A toy tyrannosaur's arm swings about 15 degrees each way as the toy walks, driven by its leg. It turns on a fixed cross-shaped pin, 10.5 mm over the corners, which is the datum. A screw in the leg drives it: the screw's plain shoulder is 3.5 mm in diameter, and its distance from the pin changes between 17 and 18 mm in every cycle. Draw the arm as it hangs when the screw stands 118 degrees round from the level, forward direction, up and slightly back. The leg's face on one side and the stops on the other, a cap and the screw's head, are 3.5 mm apart. Forward of the pin there is room for 70 mm, and 45 mm below it. Nothing but its own couple of grams loads the arm. The yearly number is 40,000.

The screw moves in and out by 1 mm as the arm swings, so a round hole would jam. I draw the hole out along the lever: 3.8 mm wide for the 3.5 mm shoulder, with its end centres 17 and 18 mm from the pivot. The 0.3 mm of side play costs a little lost motion, which an arm can afford.

Plywood of 2.5 mm in the 3.5 mm gap leaves 1 mm of end play, and at this load the thinness does no harm. The laser cuts the claw and both holes at once.

The pivot hole is 11 mm, 0.5 mm over the pin's corners. The lever is 10.4 mm wide with a round end, which leaves 3.3 mm of wood beside the screw's hole and 2.5 mm beyond it. From the shoulder the arm drops to a bent elbow and runs forward to a hand with thumb and claw, whose tip is about 66 mm from the pin.

The model, in FreeCAD:

```python
"""Arm."""

import math
import FreeCAD as App
import Part
from FreeCAD import Vector

T = 2.5  # basswood plywood
THROW = 4.5  # of the crank that works the leg; a longer one lands the feet so far out of line that the toy rocks over at 90 rpm
PIN_U = 65
ARM_HOLE_D = 11
LUG_S, LUG_N = 66.5, 17  # the screw's place on the leg: from the crank along the line to the pin, and above that line
LEVER_ANGLE, LEVER_L, LEVER_W = 118, 17.2, 10.4
SCREW_STEP_D = 3.5
SCREW_CLEAR_D = SCREW_STEP_D + 0.3
LEVER_REACH = math.hypot(LUG_S - PIN_U + THROW, LUG_N)  # the screw's furthest from the pin


def outline(*runs):
    """A closed outline. Each run goes on from the last one's end: one point is a line, two an arc, more a spline."""
    edges = []
    start = runs[-1][-1]
    for run in runs:
        points = [Vector(x, y, -T / 2) for x, y in [start] + run]
        if len(run) == 1:
            curve = Part.LineSegment(*points)
        elif len(run) == 2:
            curve = Part.Arc(*points)
        else:
            curve = Part.BSplineCurve()
            curve.interpolate(points)
        edges.append(curve.toShape())
        start = run[-1]
    return Part.Face(Part.Wire(edges))


def lever_slot(x1, x2, width):
    """A slot along the lever, with its ends centred x1 and x2 from the pin."""
    r = width / 2
    slot = outline(
        [(x2, -r)],
        [(x2 + r, 0), (x2, r)],
        [(x1, r)],
        [(x1 - r, 0), (x1, -r)]).extrude(Vector(0, 0, T))
    return slot.rotated(Vector(0, 0, 0), Vector(0, 0, 1), LEVER_ANGLE)


arm = outline(
    [(-12.2, 1.5), (-11.8, -3.8), (-9, -8), (-4, -12.8), (-0.5, -17), (3, -23.5), (6.5, -30.8)],  # back of the upper arm
    [(9.5, -32), (15, -31.1), (21, -28.2), (27, -23), (32, -18.1)],  # elbow and forearm
    [(37, -17.3), (42, -18.8), (47, -21.3), (49.6, -23.7)], [(49.1, -27), (50, -29), (52.7, -30)], [(54, -33), (54.5, -36.5)],  # palm, thumb and claw
    [(56, -35.5)], [(54.7, -27.5), (52.5, -19.8)], [(44, -13.7), (35, -9.3)],  # back of the hand
    [(28, -13.5), (22, -16.3), (16, -17.9), (12, -19.8)],
    [(10.7, -15.5), (10.9, -11), (11.5, -5), (11.2, 0.5), (9, 5.3), (5, 9), (-0.5, 11)],  # front of the shoulder
    [(-9.6, 6.6)]).extrude(Vector(0, 0, T))
arm = arm.fuse(lever_slot(0, LEVER_L, LEVER_W))
# the screw's hole is drawn out, since the screw runs nearly straight while the lever swings
arm = arm.cut(lever_slot(LUG_N, LEVER_REACH, SCREW_CLEAR_D))
arm = arm.cut(Part.makeCylinder(ARM_HOLE_D / 2, T, Vector(0, 0, -T / 2)))

result = arm.removeSplitter()
Part.show(result)
```
